Half the tilting head of a ball launcher. Datum: tilt axis at the split; x along the launch tube, y up, z outward; angles from x.

- Pivot shell: bore 16.3 mm at z = 44.5, 17.5 deep; clear radius 66.3 at the split, 65.4 at z = 14.6 and 49.6 at z = 44.5. Its floor lies 42 mm below the axis; the tube tilts 20 to 55°.
- Right half: 2.2 mm screws at radius 60.3, from that side at 34° and 96°, from this one at -44°. It has a spigot 4.4 mm wide and 0.9 long at -44°, and seats 4.6 wide and 1 deep at the other two.
- Toothed sector: two 2.9 mm screws at radius 57, 117° and 151°, landing at z = 4.5 in a slot at 117° and a round seat at 151°, both 5.7 mm wide and 1 deep; 75 N. A 2 mm setting pin passes at radius 41, 147°.
- Valve unit, out to z = 43.9: bars at x = 10 to 12.5, y = -7 to 8, and x = 32 to 34.6, y = -30 to -15; within 24 mm of the split the front one reaches down to y = -41. They bring half of 100 N recoil, and half the weight of the ball, 0.24 kg at x = 165.
- Basket: snaps on at x = 59.3, bore 56.2, 2 mm thick, with a slot 4.4 wide at the top of the bore, out to radius 30, for a key. The ball's 48.4 mm collar passes through.

50,000 a year.

I mould it in ABS as half a drum, 65 mm in radius and 44 deep, pulled along the tilt axis. Its walls are 2 mm, but 1.8 on the sloping flank and up to 2.9 at the crown's edge.

The drum can't be closed all round, as it would hit the floor. It runs from -59° to 164°: at 20° of tilt the front end is 65 × sin 39° = 41 mm below the axis, and at 55° the rear end is too, just clear of 42.

A hollow trunnion, 16 mm outside and 12 inside, grows from the side web. That web is closed over the band's whole span, because it carries the sector; two bosses with ribs hold the sector, and an end wall braces the band beneath it. A hole of 2.5 mm lets the setting pin through.

The valve's bars end in slots in the web, which take the recoil. Bulkheads 1.2 mm thick stand 0.4 to 0.7 mm above the rear bar and 0.1 to 0.4 mm below the deep middle of the front one; when something leans hard on the ball, the bars bend against them and they lead that load into the band. At the front a neck with a 1.5 mm bead takes the basket round a 51 mm opening. Spigots 0.9 mm long locate the other half at two screws.

The model, in CadQuery:

```python
"""Left head half. It is drawn with z outward and mirrored at the end: in the result, outward is -z."""

from math import atan2, cos, degrees, hypot, radians, sin, tan
import cadquery as cq

WALL = 2
FINE_DRAFT = 0.6
PILOT = 2.3
BOSS = 6
SMALL_PILOT, SMALL_CLEAR = 1.7, 2.5  # for thread-forming screws of 2.2
SHUT_OFF = 4  # the lean of faces where the mould's halves shut on each other
SEAT = 1
ELEVATION = 25
BAND_R = 65
BAND_HALF = 44
CROWN_HALF = 14
CROWN_STEP = 0.6
FLANK_R = 49
RIDGE_ANGLE, RIDGE_R, RIDGE_HIGH, RIDGE_HALF = 126, 61, 0.8, 2
BAND_FROM, BAND_TO, TRUNNION_D, TRUNNION_L = -59, 164, 16, 9
HEAD_SCREW_R, HEAD_SCREWS = 60.3, [(34, 1), (96, 1), (-44, -1)]  # angle from the tube, and the side of the head
MUZZLE_R, NECK_R, NECK_SEAT, NECK_END, NECK_CUT = 25.5, 28, 59.2, 63.4, -20
MAIN_M = 1
PINION = 12
SECTOR_TEETH = 94
SECTOR_ANGLE = 172
SECTOR_SCREW_R = 57
SECTOR_SCREWS = (117, 151)
SECTOR_BACK = 4.5
END_WALL_ANGLE = 160
BODY_BACK = 12.5
BODY_FRONT = 34.6
BAR_T = 2.6
WING = (-7, 8)
FRONT_BAR = (-30, -15)
HAUNCH = (24, -41)
COVER_T = 2.5
BULKHEAD_T, BULKHEAD_FROM, BULKHEAD_ANGLE = 1.2, (14, 6), -54  # rear and front, from the split; the front one leans, to meet the band within 12 degrees of square
NECK_BEAD = 1.5


def polar(r, angle):
    return r * cos(radians(angle)), r * sin(radians(angle))


def slope(angle):
    return tan(radians(angle))


SECTOR_AT = polar(MAIN_M * (SECTOR_TEETH - PINION) / 2, SECTOR_ANGLE)


def rect(x0, x1, y0, y1):
    return [(x0, y0), (x1, y0), (x1, y1), (x0, y1)]


def fan(r, a0, a1):
    """Corners of a wedge between two angles that covers the radii up to r."""
    return [(0, 0), *[polar(r * 1.3, a0 + (a1 - a0) * k / 4) for k in range(5)]]


def outline(work, corners, inset=0):
    """A closed wire on a workplane through corners (x, y) or (x, y, radius), set in by inset."""
    if sum(a[0] * b[1] - b[0] * a[1] for a, b in zip(corners, corners[1:] + corners[:1])) < 0:
        corners = corners[::-1]
    points, runs = [cq.Vector(c[0], c[1]) for c in corners], []
    for k, point in enumerate(points):
        before, after = (point - points[k - 1]).normalized(), (points[(k + 1) % len(points)] - point).normalized()
        inward, bend = cq.Vector(-before.y - after.y, before.x + after.x), atan2(before.cross(after).z, before.dot(after))
        point = point + inward * (inset / (1 + before.dot(after)))
        if len(corners[k]) < 3 or not corners[k][2]:
            runs.append([point])
            continue
        radius = max(corners[k][2] - inset * (1 if bend > 0 else -1), 0.3)
        reach, bulge = radius * tan(abs(bend) / 2), radius / cos(bend / 2) - radius
        runs.append([point - before * reach, point + (after - before).normalized() * bulge, point + after * reach])
    work = work.moveTo(runs[0][0].x, runs[0][0].y)
    for k, run in enumerate(runs):
        if k:
            work = work.lineTo(run[0].x, run[0].y)
        if len(run) == 3:
            work = work.threePointArc((run[1].x, run[1].y), (run[2].x, run[2].y))
    return work.close()


def block(corners, z0, z1, draft=0, inset=0):
    """An outline at z0, extruded to z1; it narrows on the way by the draft."""
    foot = outline(cq.Workplane("XY", origin=(0, 0, z0)), corners, inset)
    return outline(foot.workplane(offset=z1 - z0), corners, inset + (z1 - z0) * slope(draft)).loft(ruled=True)


def post(places, d, z0, z1, draft=0):
    """Round posts or holes, d across at z0; they narrow toward z1 by the draft."""
    height = z1 - z0
    if draft:
        one = cq.Solid.makeCone(d / 2, d / 2 - height * slope(draft), height)
    else:
        one = cq.Solid.makeCylinder(d / 2, height)
    return cq.Workplane("XY", origin=(0, 0, z0)).pushPoints(places).eachpoint(lambda loc: one.moved(loc), True)


def pilots(places, z0, z1, d=PILOT):
    """Drafted holes for thread-forming screws, from their mouth at z0."""
    return post(places, d + 0.1, z0, z1, FINE_DRAFT)


def spin(profile):
    """A profile of (r, z) or (r, z, radius), revolved about z."""
    return outline(cq.Workplane("XZ"), profile).revolve(360, (0, 0), (0, 1))


def turn(body, angle):
    """A body turned about z."""
    return body.rotate((0, 0, 0), (0, 0, 1), angle)


def along_tube(body):
    """A body turned from the z axis onto the tube's."""
    return body.rotate((0, 0, 0), (0, 1, 0), 90)


def below():
    """All that lies below z = 0."""
    return cq.Workplane("XY").box(900, 900, 900).translate((0, 0, -450))


def rib(start, end, thick, z0, z1):
    """A straight rib between two places, that thick at z0 and thicker at its root z1."""
    run = cq.Vector(*end) - cq.Vector(*start)
    straight = block(rect(0, run.Length, -thick / 2, thick / 2), z0, z1, -FINE_DRAFT)
    return turn(straight, degrees(atan2(run.y, run.x))).translate((start[0], start[1], 0))


O = [(0, 0)]


def band_body(inset=0):
    """The band as a solid drum, or with an inset the room in it: a flat crown that steps down to a straight flank."""
    r, top = BAND_R - inset, BAND_HALF - inset
    crown = [(r - 1.2, CROWN_HALF + 1, 3)] if inset else [(r - 0.2, CROWN_HALF), (r - 0.2 - CROWN_STEP, CROWN_HALF + 0.2)]
    return turn(spin([(0, -1), (r, -1), *crown, (FLANK_R - inset / 2, top, inset / 2), (0, top)]), BAND_TO + 20)


def band_ridge():
    """A ridge along the seam, which rises out of the crown toward the back."""
    ridge = spin([(0, -1), (RIDGE_R, -1), (RIDGE_R - 0.05, RIDGE_HALF), (RIDGE_R - 2, RIDGE_HALF + 0.8), (0, RIDGE_HALF + 0.8)])
    return turn(turn(ridge, 180).translate((BAND_R + RIDGE_HIGH - RIDGE_R, 0, 0)), RIDGE_ANGLE)


HEAD_BOSSES = {side: [polar(HEAD_SCREW_R, a) for a, s in HEAD_SCREWS if s == side] for side in (1, -1)}
HEAD_SEAT, HEAD_WELL = 2.4, 4.6
WELL_LIP, WELL_NOTCH = 15.5, 3.6  # the lowest screw's well is notched where it leaves the flank, so that its lip is blunt
SECTOR_BOSSES = [polar(SECTOR_SCREW_R, a) for a in SECTOR_SCREWS]
PINION_WAY_R = hypot(*SECTOR_AT)
SECTOR_MARK = [polar(PINION_WAY_R, SECTOR_ANGLE - ELEVATION)]


def band_room():
    return band_body(WALL).union(along_tube(post(O, 2 * MUZZLE_R, 40, 80)))


def band_gap():
    """The band and its web are open where they would hit the pivot shell's floor; the two ends lean as the mould's shut-off faces do"""
    return block(fan(90, BAND_TO, BAND_FROM + 360), -1, BAND_HALF + 1, -SHUT_OFF)


def wall_bosses(side, width, z):
    """Bosses at the screws whose heads lie on that side. Each runs out into the band at its full width, and leaves no slit beside it."""
    inner = HEAD_SCREW_R - width / 2
    plan = [(inner, -width / 2, width / 2 - 0.4), (BAND_R + 1, -width / 2), (BAND_R + 1, width / 2), (inner, width / 2, width / 2 - 0.4)]
    bosses = cq.Workplane("XY")
    for angle in [a for a, s in HEAD_SCREWS if s == side]:
        bosses = bosses.union(turn(block(plan, z, BAND_HALF - 8, -FINE_DRAFT), angle))
    return bosses


def head_bosses(side):
    bosses = wall_bosses(side, HEAD_WELL + 2.6, 0).union(wall_bosses(-side, HEAD_WELL + 0.4, 0))
    # Bulkheads over the valve's wings and under its front bar carry a load on the ball into the band
    rear, front = BODY_BACK - COVER_T / 2, BODY_FRONT - BAR_T / 2
    bosses = bosses.union(rib((rear, WING[1] + 0.7), (rear, BAND_R), BULKHEAD_T, BULKHEAD_FROM[0], BAND_HALF - 0.5))
    bosses = bosses.union(rib((front, HAUNCH[1] - 0.6), polar(BAND_R, BULKHEAD_ANGLE), BULKHEAD_T, BULKHEAD_FROM[1], BAND_HALF - 0.5))
    # An end wall, from the rear bulkhead to the band, holds the sector against its pinion
    bosses = bosses.union(rib((rear, WING[1] + 2), polar(BAND_R, END_WALL_ANGLE), BULKHEAD_T, BULKHEAD_FROM[0], BAND_HALF - 0.5))
    bosses = bosses.union(post(SECTOR_BOSSES, BOSS - 0.4, SECTOR_BACK, BAND_HALF, -FINE_DRAFT))
    for angle in SECTOR_SCREWS:
        bosses = bosses.union(rib(polar(SECTOR_SCREW_R, angle), polar(BAND_R, angle), 1.4, SECTOR_BACK + SEAT + 0.5, BAND_HALF))
    return bosses.intersect(band_body(WALL / 2)).union(post(HEAD_BOSSES[-side], HEAD_WELL - 0.2, 0.1 - SEAT, 0))


def basket_neck():
    """The neck that the basket snaps on"""
    neck = spin([(20, 48), (NECK_R + 3, 48), (NECK_R + 3, NECK_SEAT), (NECK_R, NECK_SEAT), (NECK_R, NECK_SEAT + 2.2), (NECK_R + NECK_BEAD, NECK_SEAT + 2.3),
                 (NECK_R - 0.3, NECK_END), (20, NECK_END)])
    return (
        along_tube(neck)
        .union(block(rect(NECK_SEAT - 1, NECK_SEAT + 2, NECK_R - 1, NECK_R + 1.8), -2, 2))
        .cut(below().rotate((0, 0, 0), (1, 0, 0), -88).translate((0, NECK_CUT, 0)))
    )


side = -1

half = (
    band_body()
    .union(band_ridge())
    .cut(block(rect(NECK_SEAT, BAND_R + 1, 0, NECK_R + 3), -2, BAND_HALF))  # the basket's seat
    .union(basket_neck())
    .cut(band_room())
    .cut(below())
    .union(head_bosses(side))
    .cut(band_gap())
)

# Side web and trunnion: the web is closed over the band's span and carries the sector
half = (
    half.cut(post(SECTOR_MARK, SMALL_CLEAR, BAND_HALF - WALL, BAND_HALF))
    .union(post(O, 26, BAND_HALF - WALL, BAND_HALF))
    .union(spin([(6, BAND_HALF), (TRUNNION_D / 2, BAND_HALF), (TRUNNION_D / 2 - 0.09, BAND_HALF + TRUNNION_L - 0.5), (7.4, BAND_HALF + TRUNNION_L), (6, BAND_HALF + TRUNNION_L)]))
    .cut(post(O, 12, BAND_HALF - 3, BAND_HALF + 10, -FINE_DRAFT))
    .cut(block(rect(BODY_BACK - COVER_T, BODY_BACK, *WING), BAND_HALF - 3, BAND_HALF + 1, inset=-0.1))
    .cut(block(rect(BODY_FRONT - BAR_T, BODY_FRONT, *FRONT_BAR), BAND_HALF - 3, BAND_HALF + 1, inset=-0.1))
)

half = (
    half.cut(post(HEAD_BOSSES[side], HEAD_WELL, HEAD_SEAT, BAND_HALF, -FINE_DRAFT))
    .cut(post(HEAD_BOSSES[side], HEAD_WELL, 0, SEAT))
    .cut(post(HEAD_BOSSES[side], SMALL_CLEAR, 0, 4))
    .cut(pilots(HEAD_BOSSES[-side], -SEAT, 11, SMALL_PILOT))
    .cut(pilots(SECTOR_BOSSES, SECTOR_BACK, 18))
    .cut(turn(block(rect(HEAD_SCREW_R, BAND_R + 1, -WELL_NOTCH / 2, WELL_NOTCH / 2), WELL_LIP, BAND_HALF, -FINE_DRAFT), HEAD_SCREWS[-1][0]))
)

result = half.mirror("XY")
```
